Four battery breakers and a small fuse terminal sit in a row and share up to 370 A from one feed. A piece under them distributes it, and must come out from the front, without moving them, when one is changed. The datum is its M8 bolt, driven from the front into a 36 mm wide feed behind. Sideways, the breakers' centres lie at +20.5, -6.5, -33.5 and -60.5 mm and the fuse terminal at -78 mm. Their undersides are 11.2 mm above the bolt, with clamp pockets 14 mm deep for 3 mm copper, 17 mm wide in the breakers and 5 mm in the fuse terminal. An earthed roof, with its insulating film, lies 25.1 mm below the bolt; its front edge turns up to 15.8 mm below the bolt. Allow 3.5 A/mm² along the conductor. Yearly need: 2,000.

A flat comb in 3 mm copper fits all five pockets at once. Teeth 16 mm wide enter the breakers and one of 4 mm enters the fuse terminal, each by 13 mm. A breaker's share of 92.5 A gives 1.9 A/mm² in its tooth.

The spine is 21 mm high, 63 mm². Beyond the edge of the feed it serves two breakers, 185 A, which is 2.9 A/mm².

Removal sets its lower edge. To clear the pockets the comb drops 14 mm, which brings the spine from 10.5 to 24.5 mm below the bolt's place, 0.6 mm above the roof. A spine reaching 2 mm lower would strike it before the 13 mm teeth were free. Then the comb comes forward, and rises again ahead of the breakers to pass the roof's front edge.

One bolt in a 9 mm hole and the devices' own clamps hold it. Batteries and feed both keep it live, so the four breakers are switched off and the feed is made dead first; with the bolt out and the clamps loosened, it comes away in one piece. The outline is cut from sheet with no bends, tinned, then coated with epoxy except on the teeth and the joint.

The part in CadQuery (millimetres):

```python
"""Battery comb. Insulated with epoxy, but for teeth and joint. Unbolted from the front, it drops out of the clamps, so that a breaker can be changed.

x runs sideways, y up and z forward from the face on the feed. The origin is the whole power system's; the bolt lies at x = 170, y = 279.5.
"""

import cadquery as cq

U = 44.45
TIER = 130
DC_Z = TIER / 2 + 3 * U * 2
BOLT_HOLE = 9
BATTERY_Y = 170
WIDE_POLE = 27
STOP_W = 8
BREAKER_V = 41
BATTERY_WAYS = [190.5 - WIDE_POLE * i for i in range(4)]
FUSE_WAY = BATTERY_WAYS[-1] - (WIDE_POLE + STOP_W) / 2  # control supply from battery
FEED_T, SPINE_Z, TOOTH_L, FUSE_TOOTH = 3, (269, 290), 14, 4

COMB_Z, TOOTH_TOP = sum(SPINE_Z) / 2, DC_Z - BREAKER_V + TOOTH_L - 1
# teeth are place and width
teeth = [(y, WIDE_POLE - 11) for y in BATTERY_WAYS] + [(FUSE_WAY, FUSE_TOOTH)]
(first, first_w), (last, last_w) = teeth[0], teeth[-1]
start, end = last - last_w / 2, first + first_w / 2

comb = cq.Workplane("XY", origin=(start, SPINE_Z[0], 0)).box(
    end - start, SPINE_Z[1] - SPINE_Z[0], FEED_T, centered=False
)
for y, width in teeth:
    tooth = cq.Workplane("XY", origin=(y, SPINE_Z[1], 0)).box(
        width, TOOTH_TOP - SPINE_Z[1], FEED_T, centered=(True, False, False)
    )
    comb = comb.union(tooth)

bolt_hole = cq.Workplane("XY", origin=(BATTERY_Y, COMB_Z, 0)).circle(BOLT_HOLE / 2).extrude(FEED_T)
result = comb.cut(bolt_hole)
```
